Outboard side of a drone's magazine of loose paper cups, 25 × 87 mm, lying crosswise in 88 mm of room. It closes the magazine; 120 a year.

From the metering wheel's axis (y rear, z up), mm:
- M3 spacers: (±148, 298), (±161.2, 240), (±161.2, 58). Hatch screws share three more: (15, 150), (−62, 37.1), (64.2, 11.5).
- Bearing plate and housing: 2.9 mm tapping screws at (±42, 0); 6 mm shaft at the datum.
- Stay to the arm: M3 at (±14, 299).
- Wall tabs, 14 × 1.5, come through. Front and rear, y ±157.25: z 83, 149, 215; rear also 271. Roof, z 291.75: y −96.5, −30.5, 31.5, 97.5. The ramps' upper faces fall inward from (∓156.5, 64): front 12°, tabs 25.7 and 73.7 down; rear 26°, 24.8 and 82.8.
- A hand must reach the wheel.
- Skewed cups must slide on.

A skewed cup of 25 × 87 mm wedges across 88 mm with its diagonal about 13.6° off square. It frees itself only if friction is below tan 13.6° = 0.24. That calls for a slippery face, so the sheet is coated with 25 µm of PTFE.

Beneath the coating is 0.8 mm of 5052, laser-cut in one piece. The spacers' ends carry it, and it stays flat where a plastic sheet would creep and swell in the sun.

Fifteen tabs must enter at once when this side closes the magazine. Their slots are 14.4 × 2.3 mm, which leaves 0.8 mm across each tab; holding the walls square is left to the opposite side.

The hatch opening is 110 mm wide and 92 to 114 mm high, enough for a hand, with corners of 10 mm radius. Its lower edge slopes from 46 mm up at the front to 24 mm at the rear, clear of the bearing plate. A 9 mm hole clears the shaft.

The opening's edges are deburred and rounded to 0.2 mm on both faces before the sheet is coated. Left square, laser-cut sheet of 0.8 mm can cut the hand that reaches through.

The model, in CadQuery:

```python
"""Outer frame. One stiff sheet, coated with PTFE, on which the cups' ends slide.

The origin is on the metering wheel's axis. The sheet is drawn flat: x is the brief's y (rear), y is its z (up).
"""

import math
import cadquery as cq

M3_HOLE = 3.4
STAY_SCREW_Y = 14
STAY_SCREW_Z = 402
FRONT, REAR = -1, 1
WHEEL_Z = 103
OUTER_T = 0.8
WALL_T = 1.5
DOOR_T = 1.5
BEND_R = 1.5
ROOM_Y, KNEE_Z, ROOF_Z, WALL_FOOT = 156.5, 64, 291, 53
RAMP_ANGLE = {FRONT: 12, REAR: 26}  # the ramps end at two heights, so that their rows of cups can't prop each other
FRAME_Y = 169
FRAME_TOP = 305
OUTER_FOOT = -40
SIDE_TAPER = {FRONT: [(76, 29), (52, -8)], REAR: [(76, 12), (52, -8)]}  # from the knee in to the wheel's housing
OUTLET_Y = 30
TAB_L = 14
SLOT_PLAY = {"inner": 0.2, "outer": 0.8}  # across a tab: the inner side holds the walls square, the outer goes over them
HINGE_Z = 240
CURL_R = 3.2
TOP_SPACER, KNEE_SPACER_Z = (148, 298), 58
HATCH = [(-52, 46), (58, 24), (58, 138), (-52, 138)]  # a hand's way to the wheel through the outer side, to clear or empty the magazine
HATCH_EDGE_R = 0.2  # deburred and rounded on both faces before coating, so that the edge can't cut the hand
HINGE_Y = -(ROOM_Y + DOOR_T + CURL_R)
SHROUD_SCREW_Y = 42
SHELF_SPAN = {FRONT: (96, 119), REAR: (104, 130)}
SHELF_DROP = WALL_T + 0.2
SHELF_BOSS = 10
RAMP_TO = {FRONT: 125, REAR: 131}
RAMP_FROM = {s: (BEND_R + WALL_T) * math.tan(math.radians(45 + angle / 2)) for s, angle in RAMP_ANGLE.items()}  # where a ramp's flat part begins, below the bend at its upper end
SWEEPER_Y = 15
SWEEPER_Z = 150
SHAFT_D = 6
SIDES = (-1, 1)


def polar(radius, degrees):
    return radius * math.cos(math.radians(degrees)), radius * math.sin(math.radians(degrees))


def on_ramp(side, down, above=0.0):
    """(y, z) of a point so far down the front or rear ramp and so far above its surface."""
    c, s = polar(1, RAMP_ANGLE[side])
    return side * (ROOM_Y - down * c - above * s), KNEE_Z - down * s + above * c


SHROUD_SCREWS = [(s * SHROUD_SCREW_Y, 0) for s in SIDES]
SHELF_SPACERS = {s: on_ramp(s, SHELF_SPAN[s][0] + 2, -SHELF_DROP - SHELF_BOSS / 2) for s in SIDES}
SWEEPER_AT = (SWEEPER_Y, SWEEPER_Z)
RIM_SPACERS = [(s * y, z) for y, z in (TOP_SPACER, (-HINGE_Y, HINGE_Z), (-HINGE_Y, KNEE_SPACER_Z)) for s in SIDES]
HATCH_SPACERS = [SWEEPER_AT, *SHELF_SPACERS.values()]
SPACERS = RIM_SPACERS + HATCH_SPACERS
STAY_HOLES = [(s * STAY_SCREW_Y, STAY_SCREW_Z - WHEEL_Z) for s in SIDES]
WALLS = {
    "front": ((-ROOM_Y, WALL_FOOT), 90, HINGE_Z - 5.5 - WALL_FOOT, (30, 96, 162)),
    "rear": ((ROOM_Y + WALL_T, WALL_FOOT), 90, ROOF_Z - WALL_FOOT, (30, 96, 162, 218)),
    "roof": ((-ROOM_Y, ROOF_Z), 0, 2 * ROOM_Y + WALL_T, (60, 126, 188, 254)),
    "front ramp": (on_ramp(FRONT, RAMP_FROM[FRONT], -WALL_T), -RAMP_ANGLE[FRONT], RAMP_TO[FRONT] - RAMP_FROM[FRONT], (22, 70)),
    "rear ramp": (on_ramp(REAR, RAMP_FROM[REAR]), 180 + RAMP_ANGLE[REAR], RAMP_TO[REAR] - RAMP_FROM[REAR], (20, 78)),
}


def half(s):
    return [(s * y, z) for y, z in ((FRAME_Y, FRAME_TOP), (FRAME_Y, KNEE_Z - 12), *SIDE_TAPER[s], (OUTLET_Y, OUTER_FOOT))]


frame = (
    cq.Workplane("XY")
    .polyline(half(FRONT) + half(REAR)[::-1]).close()
    .extrude(OUTER_T)
    .edges("|Z").fillet(8)
)

shaft_hole = cq.Workplane("XY").circle(SHAFT_D / 2 + 1.5).extrude(OUTER_T)
screw_holes = (
    cq.Workplane("XY")
    .pushPoints(SPACERS + SHROUD_SCREWS + STAY_HOLES)
    .circle(M3_HOLE / 2)
    .extrude(OUTER_T)
)
frame = frame.cut(shaft_hole).cut(screw_holes)

for start, angle, _, tabs in WALLS.values():
    slots = (
        cq.Workplane("XY", origin=(*start, 0))
        .transformed(rotate=(0, 0, angle))
        .pushPoints([(along, WALL_T / 2) for along in tabs])
        .rect(TAB_L + 0.4, WALL_T + SLOT_PLAY["outer"])
        .extrude(OUTER_T)
    )
    frame = frame.cut(slots)

hatch_opening = cq.Workplane("XY").polyline(HATCH).close().extrude(OUTER_T).edges("|Z").fillet(10)
frame = frame.cut(hatch_opening)

# only the hatch opening's edges lie within this box
hatch_box = cq.selectors.BoxSelector((-53, 23, -1), (59, 139, OUTER_T + 1), boundingbox=True)
result = frame.faces("|Z").edges(hatch_box).fillet(HATCH_EDGE_R)
```
